Behind the table of a wet stone router, slurry must be steered along a level floor to one gap, and so into the dirty half of a settling tank. This part blocks the floor to the right of that gap.
- Datum: the right side wall's inner face. The part reaches from there to an upright steel plate 870 mm to the left, and joins both without a leak.
- That plate stands 30 mm above the floor and runs 100 mm forward from the tank's opening. The part meets it at its front end.
- The table ends 295 mm further forward.
- Sludge is shovelled and hosed along it daily, and boots land on it.
- It is welded to a 3 mm floor plate.
- Yearly need: 150.

A solid square bar, 30 x 30 mm in S235, sawn to 870 mm, is the whole part.

A tube of this size would save some weight, but any pinhole in its welds would let slurry into a hollow that never dries. A folded angle would leave a corner behind it for sludge. The solid bar has neither, and a shovel or boot does not dent it.

The height matches the 30 mm plate at its left end, so the two make one level barrier. Set flush with the plate's front end, the bar leaves 70 mm of floor before the tank's opening. It needs no holes, since it is welded to floor, wall and plate.

The part in build123d (millimetres):

```python
"""Right weir. The origin is the bar's middle: x points right, y to the rear and z up, so the right wall's inner face is at x = 435 and the floor at z = -15."""

from collections import namedtuple
from build123d import *

def span(ends):
    return ends[1] - ends[0]


BED_W = 2000
Tube = namedtuple("Tube", "w h wall r")
WALL_TUBE = WALL_W, WALL_H, WALL_T, _ = Tube(200, 400, 6, 10)
TROUGH_X = BED_W / 2 - WALL_W
WEIR_BAR = 30
WEIR_GAP = (-130, -70)
WEIR_X = {1: (WEIR_GAP[1], TROUGH_X), -1: (-TROUGH_X, WEIR_GAP[0])}
s = 1

with BuildPart() as bar:
    Box(span(WEIR_X[s]), WEIR_BAR, WEIR_BAR)

result = bar.part
```
